In a vane pump for car steering, this plate closes the front of the pumping chamber, lets oil in and out, and is pushed against the cam ring by delivery pressure of up to 95 bar at up to 120 °C. It has 9.05 mm between the housing's floor and the ring, in a 68 mm cavity, with a 12 mm shaft through it, whose 15 mm spline must pass the plate at assembly, and two opposite 4 mm dowels at 25 mm radius; delivery collects in the floor between radii 15.5 and 21.5 mm, and suction surrounds the 58 mm ring. In the direction of rotation, clockwise seen from the front, the ring's track (radius 20 to 23 mm) widens from 18 to 72 degrees past each dowel and narrows from 108 to 162, ten vanes run on it, and their slot roots, at 11.8 mm radius, need delivery pressure; 20,000 plates a year.

Two inlets, two outlets and several grooves in one flat piece suit pressed and sintered steel, with both faces ground. Only the two slanted 2.5 mm holes that feed the slot roots are drilled.

The inlets are recesses 3.5 mm deep, 20 to 70 degrees past each dowel. The outlets go through, from 116 to 160 degrees, and a V-notch starts 10 degrees ahead of each to raise the pressure gently. That leaves 36 degrees between inlet and notch, exactly the pitch of ten vanes.

On the back, two grooves take O-rings of 24 x 2.5 and 55 x 2.5 mm. Pressure between their far walls, at 11.55 and 30.45 mm radius, acts on about 2,490 mm2 and gives 24 kN. Even full pressure over the track's largest circle, 46 mm, pushes back with only 15.8 kN, so the plate stays shut. A 65 mm outside diameter leaves it free in the cavity.

The part in CadQuery (millimetres):

```python
"""Pressure plate."""

import cadquery as cq
from math import cos, degrees, radians, sin, tan

CAVITY_D = 68
PLATE_D = 65
PLATE_T = 9
PLATE_BORE = 16
RING_D = 58
DWELL_AT = -45
ROOT_R = 11.8
ROOT_D = 3.6
DOWEL_R = 25
PLATE_DOWEL_HOLE = 4.2
DOWEL_RECESS_D = 7
UNDER_VANE_DEPTH, ROOT_FEED_D = 1.5, 2.5
PORT_ARC = 50
INTAKE_R = 18.5
INTAKE_DEPTH = 3.5
KIDNEY_ARC = (71, 115)
KIDNEY_R = 20
KIDNEY_W = 6
STEP_DRAFT = 7
NOTCH_ARC, NOTCH_R, NOTCH_DEPTH = (61, 78), 21, 1.5
FACE_RINGS, FACE_CORD, FACE_GROOVE = (24, 55), 2.5, (3.4, 1.8)  # 95 bar between them clamps the stack with 24 kN
DOWELS = [(DOWEL_R * cos(radians(a)), DOWEL_R * sin(radians(a))) for a in (DWELL_AT, DWELL_AT + 180)]


def turned(points):
    """A round body about z, from (radius, height) points."""
    return cq.Workplane("XZ").polyline(points).close().revolve(360, (0, 0, 0), (0, 1, 0))


def drilled(d, depth):
    """The room that a 118 degree drill leaves along +z, to the depth of its tip."""
    return turned([(0, 0), (d / 2, 0), (d / 2, depth - 0.3 * d), (0, depth)])


def polar(r, angle):
    return r * cos(radians(angle)), r * sin(radians(angle))


def intakes():
    """Two inlet recesses, open to the gallery round the cam ring."""
    intake = (
        cq.Workplane("XY", origin=(0, 0, PLATE_T - INTAKE_DEPTH))
        .moveTo(*polar(INTAKE_R, -PORT_ARC / 2))
        .lineTo(*polar(CAVITY_D, -PORT_ARC / 2))
        .lineTo(*polar(CAVITY_D, PORT_ARC / 2))
        .lineTo(*polar(INTAKE_R, PORT_ARC / 2))
        .threePointArc((INTAKE_R, 0), polar(INTAKE_R, -PORT_ARC / 2))
        .close()
        .extrude(PLATE_T)
        .edges("|Z").edges("<X")
        .fillet(KIDNEY_W / 2)
    )
    return intake.union(intake.rotate((0, 0, 0), (0, 0, 1), 180))


def kidney(angle):
    """An outlet port, right through the plate."""
    end = degrees(KIDNEY_W / 2 / KIDNEY_R)
    first, last = angle + KIDNEY_ARC[0] + end, angle + KIDNEY_ARC[1] - end
    middle = (first + last) / 2
    inner, outer = KIDNEY_R - KIDNEY_W / 2, KIDNEY_R + KIDNEY_W / 2

    def cap(at, reach):
        (x, y), (dx, dy) = polar(KIDNEY_R, at), polar(reach, at + 90)
        return x + dx, y + dy

    return (
        cq.Workplane("XY")
        .moveTo(*polar(inner, first))
        .threePointArc(polar(inner, middle), polar(inner, last))
        .threePointArc(cap(last, KIDNEY_W / 2), polar(outer, last))
        .threePointArc(polar(outer, middle), polar(outer, first))
        .threePointArc(cap(first, -KIDNEY_W / 2), polar(inner, first))
        .close()
        .extrude(PLATE_T)
    )


def notch(angle):
    """A tapering V-groove ahead of an outlet port, through which each cell comes up to pressure gently."""
    tip, root = (cq.Vector(*polar(NOTCH_R, angle + a), PLATE_T - deep) for a, deep in zip(NOTCH_ARC, (0, NOTCH_DEPTH)))
    run = root - tip
    plane = cq.Plane(tip - run * 0.25, cq.Vector(0, 0, 1).cross(run), run)
    return cq.Workplane(plane).polyline([(0, 0), (2, 2), (-2, 2)]).close().extrude(run.Length * 1.25)


def plate_step():
    """The intakes, and a rebate round the rim that widens the gallery where the suction way enters."""
    return (
        cq.Workplane("XY", origin=(0, 0, PLATE_T - INTAKE_DEPTH))
        .circle(CAVITY_D / 2)
        .circle(RING_D / 2)
        .extrude(PLATE_T)
        .union(intakes())
    )


def groove(r, width, depth, face):
    """A pressed ring groove in the face at that height; a negative depth goes down."""
    lean, out = abs(depth) * tan(radians(STEP_DRAFT)), face - depth
    return turned([(r - width / 2 - lean, out), (r - width / 2 + lean, face + depth), (r + width / 2 - lean, face + depth), (r + width / 2 + lean, out)])


def plate_blank():
    """The pressure plate as sintered; its face at z = PLATE_T meets the rotor."""
    part = (
        cq.Workplane("XY")
        .circle(PLATE_D / 2)
        .circle(PLATE_BORE / 2)
        .pushPoints(DOWELS)
        .circle(PLATE_DOWEL_HOLE / 2)
        .extrude(PLATE_T)
        .cut(kidney(0))
        .cut(kidney(180))
        .cut(plate_step())
        .cut(groove(ROOT_R, ROOT_D, -UNDER_VANE_DEPTH, PLATE_T))
        .cut(notch(0))
        .cut(notch(180))
    )
    for bore in FACE_RINGS:
        part = part.cut(groove((bore + FACE_CORD) / 2, *FACE_GROOVE, 0))
    # no thin wall is left between dowel and groove; pressure drives the O-ring away from here
    deep = FACE_GROOVE[1]
    recess = turned([(0, -deep), (DOWEL_RECESS_D / 2 + 0.4, -deep), (DOWEL_RECESS_D / 2, deep), (0, deep)])
    for x, y in DOWELS:
        part = part.cut(recess.translate((x, y, 0)))
    return part


def root_feed():
    """A slanted hole from the plate's pressure side to the under-vane groove."""
    run = cq.Vector(ROOT_R - INTAKE_R, 0, PLATE_T - UNDER_VANE_DEPTH)
    along = run.normalized()
    start = cq.Vector(INTAKE_R, 0, 0) - along * 2
    hole = drilled(ROOT_FEED_D, round(run.Length + 3, 1)).val()
    return cq.Workplane(obj=hole.moved(cq.Location(cq.Plane(start, (0, 1, 0), along))))


result = plate_blank()
for a in (0, 180):
    result = result.cut(root_feed().rotate((0, 0, 0), (0, 0, 1), a))
```
